This tank holds a parts washer's water-based cleaner in an unheated workshop. Datum: middle of its underside; x right, y rearward, z up.

- Hold 75 L or more to the brim; show levels z 76 and 120.
- Leak-tight weld: 31 mm at most, besides the drain boss's.
- Four 69 mm brackets under it, outer corners at x ±324, y ±202, bear 58 kg of cleaner and parts.
- Drain spigot, 17.8 mm: x 220, y 0. M12 cable gland: right wall, y 136, z 213.
- Flat wall for shelf ledges (front, rear, left, z 103 to 123), a pump plate inside and switch box outside (right, y 29 to 175) and a lid stay (rear, above z 190).
- A work shelf 455 mm wide is lowered to z 135.
- On the rim lie a hinge leaf (rear, from y 239) and the lid.
- Room: x ±382, y -263 to 255.
- 20,000 a year.

A folded box this deep needs four corner seams of about 260 mm each, against 31 mm of weld left after the drain. So the tank is drawn in one piece from 0.91 mm sheet of DC04, the deep-drawing grade, with 38% stretch assured. This draw is 262 mm deep, 4.2 times the corner radius. DC01, a mild steel for bends and shallow draws, assures only 28%, and in it the corners are likely to tear. DC04 costs a little more, but welds and takes powder coat just as well. Powder coat keeps rust off until it is scratched.

Inside it measures 703 x 466 x 261 mm, 84 L after its rounded corners. The 62 mm corners and 30 mm floor radius help the sheet to flow in, but would not make up for a shallow-draw grade.

Long flat walls of thin sheet bulge, so front and rear each carry a 490 mm bead at z 155, between the ledges and the stay. Beads stand 4 mm inward, leaving 458 mm for the 455 mm shelf. A raised panel stiffens the left wall, and two small ribs in the right one mark the levels.

The 20 mm rim has about 11 mm of flat for the hinge leaf and lid. Its 12 mm turned-down lip stiffens it.

The model, in CadQuery:

```python
"""Tank."""

from math import radians, tan
import cadquery as cq

G20 = 0.91  # sheet of DC04, for the deep draw
DIE_R, EMBOSS_SLOPE = 4, 30  # inside radius at drawn flanges, slope of pressed ribs and panels
LEG_H = 600
TANK_L, TANK_W, TANK_H = 705, 468, 262
TANK = dict(length=TANK_L, width=TANK_W, corner=62, depth=TANK_H, edge=30, t=G20, flange=20, lip=12)
WALL_X = TANK_L / 2 - G20
WALL_Y = TANK_W / 2 - G20
BEAD_Z, BEAD_L, BEAD_W, BEAD_H = 155, 490, 10, 4
PANEL_Z, PANEL_L, PANEL_W, PANEL_R, PANEL_H = 125, 280, 120, 18, 3
DRAIN_X = 220
DRAIN_HOLE = 18
MARK_Y, MARK_L, MARK_W, MARK_H, LEVELS = -110, 50, 4, 1.5, (76, 120)
BOX_Y = 102
SWITCH_Z = 800
GLAND_HOLE = 12.2
LEAD_XY = (-34, 13)


def outline(length, width, corner, z=0):
    """A rounded rectangle at height z."""
    x, y = length / 2, width / 2
    return (
        cq.Workplane("XY", origin=(0, 0, z))
        .moveTo(x, corner - y)
        .lineTo(x, y - corner)
        .tangentArcPoint((x - corner, y), relative=False)
        .lineTo(corner - x, y)
        .tangentArcPoint((-x, y - corner), relative=False)
        .lineTo(-x, corner - y)
        .tangentArcPoint((corner - x, -y), relative=False)
        .lineTo(x - corner, -y)
        .tangentArcPoint((x, corner - y), relative=False)
        .close()
    )


def drawn(length, width, corner, depth, edge, t, flange, lip):
    """A drawn pan on z = 0 by its outside sizes, with an outward flange and a lip turned back."""
    inset = edge + 1
    bend_z = depth - t - DIE_R  # centres of the flange and lip bends
    bend_x = flange - t - DIE_R
    rim = (
        cq.Workplane("XZ", origin=(length / 2, corner - width / 2, 0))
        .moveTo(-inset, 0)
        .lineTo(-edge, 0)
        .tangentArcPoint((0, edge), relative=False)
        .lineTo(0, bend_z)
        .tangentArcPoint((DIE_R, depth - t), relative=False)
        .lineTo(bend_x, depth - t)
        .tangentArcPoint((flange - t, bend_z), relative=False)
        .lineTo(flange - t, depth - lip)
        .lineTo(flange, depth - lip)
        .lineTo(flange, bend_z)
        .tangentArcPoint((bend_x, depth), relative=False)
        .lineTo(DIE_R, depth)
        .tangentArcPoint((-t, bend_z), relative=False)
        .lineTo(-t, edge)
        .tangentArcPoint((-edge, t), relative=False)
        .lineTo(-inset, t)
        .close()
        .sweep(outline(length, width, corner), transition="transformed")
    )
    floor = outline(length - 2 * inset, width - 2 * inset, corner - inset).extrude(t)
    return rim.union(floor)


def pad(length, width, corner, height):
    """A flat top of these sizes on sloping walls."""
    out = height / tan(radians(EMBOSS_SLOPE))
    base = outline(length + 2 * out, width + 2 * out, corner + out)
    top = outline(length, width, corner, height)
    return cq.Solid.makeLoft([base.val(), top.val()], True)


def emboss(body, plane, length, width, corner, height, t):
    """Raises a pad from the face of the sheet."""
    shape = pad(length, width, corner, height)
    raised = shape.moved(plane.location)
    hollow = shape.moved(plane.location * cq.Location((0, 0, -t)))
    return body.union(cq.Workplane(obj=raised)).cut(cq.Workplane(obj=hollow))


def pierce(body, plane, place, d, depth=8):
    return body.cut(cq.Workplane(plane).center(*place).circle(d / 2).extrude(depth / 2, both=True))


# the wall's outer face, in the middle of the switch box
WALL_AT = cq.Plane((WALL_X + G20, BOX_Y, SWITCH_Z - LEG_H), (0, -1, 0), (-1, 0, 0))
TANK_HOLES = [(cq.Plane.XY(), (DRAIN_X, 0), DRAIN_HOLE), (WALL_AT, LEAD_XY, GLAND_HOLE)]

tank = drawn(**TANK)
for way in (1, -1):
    bead_at = cq.Plane((0, way * WALL_Y, BEAD_Z), (1, 0, 0), (0, -way, 0))
    tank = emboss(tank, bead_at, BEAD_L, BEAD_W, BEAD_W / 2 - 0.5, BEAD_H, G20)
panel_at = cq.Plane((-WALL_X, 0, PANEL_Z), (0, 1, 0), (1, 0, 0))
tank = emboss(tank, panel_at, PANEL_L, PANEL_W, PANEL_R, PANEL_H, G20)
for level in LEVELS:
    mark_at = cq.Plane((WALL_X, MARK_Y, level), (0, 1, 0), (-1, 0, 0))
    tank = emboss(tank, mark_at, MARK_L, MARK_W, MARK_W / 2 - 0.5, MARK_H, G20)
for hole in TANK_HOLES:
    tank = pierce(tank, *hole)

result = tank
```
